Design the piece that leads air from a robot vacuum's filter into its suction fan. The datum is the point where the fan's axis meets the dust bin's rear wall, which leans away by 0.5 degrees downward. The filter's window there is 72.8 mm wide and runs from 13 mm below the datum to 27 above. The filter's frame fills it; the frame's rear face is upright, within 0.1 mm of the datum, and unbroken over its top 8 mm. A 3 mm foam gasket, fixed to the new part, seals on that wall and, along the top, on the frame, and the bin slides past it vertically. The fan's soft rubber ring, 52 mm outside and 32 inside, has its face 16.2 mm behind the wall. Two posts for 2.9 mm screws stand 44.5 mm to either side and 10.2 mm behind the wall, with their tops level with the axis. With the inlet blocked the inside is at 28 kPa below the room. Yearly need: 60,000.

The job is a shallow box that narrows from a wide filter to a round inlet within 16 mm. I mould it in ABS, open toward the bin.

Its mouth is 76 x 45 mm, so the gasket has a rim to sit on. It starts 2.4 mm from the bin at the axis, which squeezes the gasket on the bin's wall by 0.8 mm at the top of the sides and 0.4 at the bottom, where the wall leans away. Along the top it lies on the filter's frame, which squeezes it by 0.5 mm. The end wall bears on the fan's rubber ring and has a 30 mm hole, inside the ring's 32, so the rubber is backed all round, though by only 0.9 mm at the bottom, where the duct's rounded edge is near.

At 28 kPa the 41 mm high end wall sees 0.028 x 41² / (2 x 2²) = 5.9 MPa. The hole may double that, still well under what ABS carries, so 2 mm is enough.

A 2 mm ear on each side lies on the posts. Its screw holes are slots open to the rear, in the direction the mould opens, and so need no side cores.

CAD program (CadQuery, mm):

```python
"""Fan duct. The brief's datum lies at (0, 69.76, 49); the bin is toward -y, the fan toward +y, and z is up."""

from math import cos, asin
import cadquery as cq


def both(*points):
    """The points and their mirror images about x = 0."""
    return [(side * x, y) for x, y in points for side in (1, -1)]


DRAFT = 0.5
WALL = 2
COVE = WALL / 2
LARGE = dict(d=2.9, pilot=2.3, free=3.3, boss=6.4, deep=9.5)  # screw for plastics 2.9 x 9.5
BIN_Z = (21, 76)
FILTER_HALF = 36
FILTER_Z = 36
FAN_Z = 49
FAN_DUCT_Y, FAN_DUCT_SCREWS = (72.2, 86), both((44.5, 80))


def tub(x0, x1, z0, z1, corner, start, end, r):
    """A drafted block along y with rounded corners; r rounds its end."""
    section = cq.Sketch().rect(z1 - z0, x1 - x0).vertices().fillet(corner)
    return (
        cq.Workplane("ZX", origin=((x0 + x1) / 2, start, (z0 + z1) / 2))
        .placeSketch(section)
        .extrude(end - start, taper=DRAFT)
        .faces(">Y")
        .edges()
        .fillet(r)
    )


def screw_slot(x, y, end):
    """A slot for the screw at (x, y), widening slightly toward its open end."""
    near, far = LARGE["free"] / 2, LARGE["free"] / 2 + 0.1
    slope = (far - near) / (end - y)
    across = cos(asin(slope))
    return (
        cq.Workplane("XY", origin=(x, 0, FAN_Z - 1))
        .moveTo(-near * across, y - near * slope)
        .threePointArc((0, y - near), (near * across, y - near * slope))
        .lineTo(far * across, end - far * slope)
        .lineTo(-far * across, end - far * slope)
        .close()
        .extrude(4)
    )


FAN_MOUTH = (-FILTER_HALF - 2, FILTER_HALF + 2, FILTER_Z - 7, BIN_Z[1] - 2)

x0, x1, z0, z1 = FAN_MOUTH
y0, y1 = FAN_DUCT_Y

flange = (
    cq.Workplane("ZX", origin=(0, y0, FAN_Z + WALL / 2))
    .rect(WALL, 2 * (FAN_DUCT_SCREWS[0][0] + 4))
    .extrude(y1 - 2 - y0, taper=DRAFT)
)
inside = tub(x0 + WALL, x1 - WALL, z0 + WALL, z1 - WALL, 4 - WALL, y0, y1 - WALL, COVE)
opening = cq.Workplane("ZX", origin=(0, y1 - 3, FAN_Z)).circle(30 / 2).extrude(3)

duct = tub(x0, x1, z0, z1, 4, y0, y1, COVE + WALL).union(flange).cut(inside).cut(opening)
for x, y in FAN_DUCT_SCREWS:
    duct = duct.cut(screw_slot(x, y, y1))

result = duct
```
